The job: a rod that pulls on a piston inside a spring can, on an outdoor charging robot. Distances run along the can from its pivot, positive toward the rod's free end.
- The can's closed end has its inner face at -362 mm. At the other end the rod leaves through a plain bush, 20 mm bore.
- A piston 30 mm thick is held on the rod's inner end by an M12 screw that reaches 18 mm into the rod.
- The outer end takes an M12 rod end, also 18 mm deep. Its eye is 36 mm beyond the rod's face.
- The eye moves between 291 and 409 mm. At 291 mm the piston should just clear the closed end.
- Pull: up to 4.5 kN.
- The rod slides at each of 400,000 charges, in rain and road salt.
- Yearly need: 300.

The length follows from the folded position: 291 + 362 - 36 - 30 = 587 mm would touch the closed end. I make it 585 mm, so the piston clears by 2 mm, and the end still catches it if the eye is unpinned.

Strength doesn't set the diameter. With 20 mm to suit the bush, the ring of steel round an M12 thread is 201 mm², and 4.5 kN gives 22 MPa there. The surface matters more, since wet dirt on a rusting rod would wear the bush. So it's ground bar in stainless 304, bought to size, and only its ends are worked.

Both ends are tapped M12, 24 mm deep, which leaves 6 mm beyond the screws. With equal ends the rod can't be fitted the wrong way round.

Sharp edges on a 20 mm end would scrape the bush's thin PTFE lining when it's pushed over the rod. So both ends have a lead-in 2 mm long at 20°, with its corners polished smooth after turning. It narrows the end to 18.5 mm, which enters the bush with 0.7 mm to spare all round and still seats the rod end's lock nut, 18 mm across flats.

CAD program (FreeCAD, mm):

```python
"""Helper rod, along z from its piston end at 0, not from the can's pivot."""

from math import radians, tan

import FreeCAD as App
import Part
from FreeCAD import Vector

CAN_ROD = 20
LEAD_IN, LEAD_IN_ANGLE = 2, 20  # on both ends, to spare the bush's lining; its corners are polished smooth after turning
HELPER_CAN = dict(rod=585)
PITCH = {3: 0.5, 4: 0.7, 5: 0.8, 6: 1, 8: 1.25, 10: 1.5, 12: 1.75, 16: 2, 24: 2}  # M24 is fine


def blind_thread(d, depth, face=0, way=-1):
    """A blind tapped hole from its mouth: thread, three pitches of core hole, and the drill's point."""
    core, drilled = round(d - PITCH[d] + 0.01, 1), depth + 3 * PITCH[d]
    mouth, axis = Vector(0, 0, face), Vector(0, 0, way)
    thread = Part.makeCylinder(d / 2, depth, mouth, axis)
    core_hole = Part.makeCylinder(core / 2, drilled, mouth, axis)
    point = Part.makeCone(core / 2, 0, 0.3 * core, mouth + axis * drilled, axis)
    return thread.multiFuse([core_hole, point]).removeSplitter()


def round_bar(d, length, lead, angle):
    """A round bar along z from 0, with a cone on both ends."""
    r = d / 2
    end_r = r - lead * tan(radians(angle))
    bar = Part.makeCylinder(r, length - 2 * lead, Vector(0, 0, lead))
    bottom = Part.makeCone(end_r, r, lead)
    top = Part.makeCone(r, end_r, lead, Vector(0, 0, length - lead))
    return bar.multiFuse([bottom, top]).removeSplitter()


length = HELPER_CAN["rod"]

rod = round_bar(CAN_ROD, length, LEAD_IN, LEAD_IN_ANGLE)

result = rod.cut(blind_thread(12, 24, 0, 1)).cut(blind_thread(12, 24, length, -1))
Part.show(result)
```
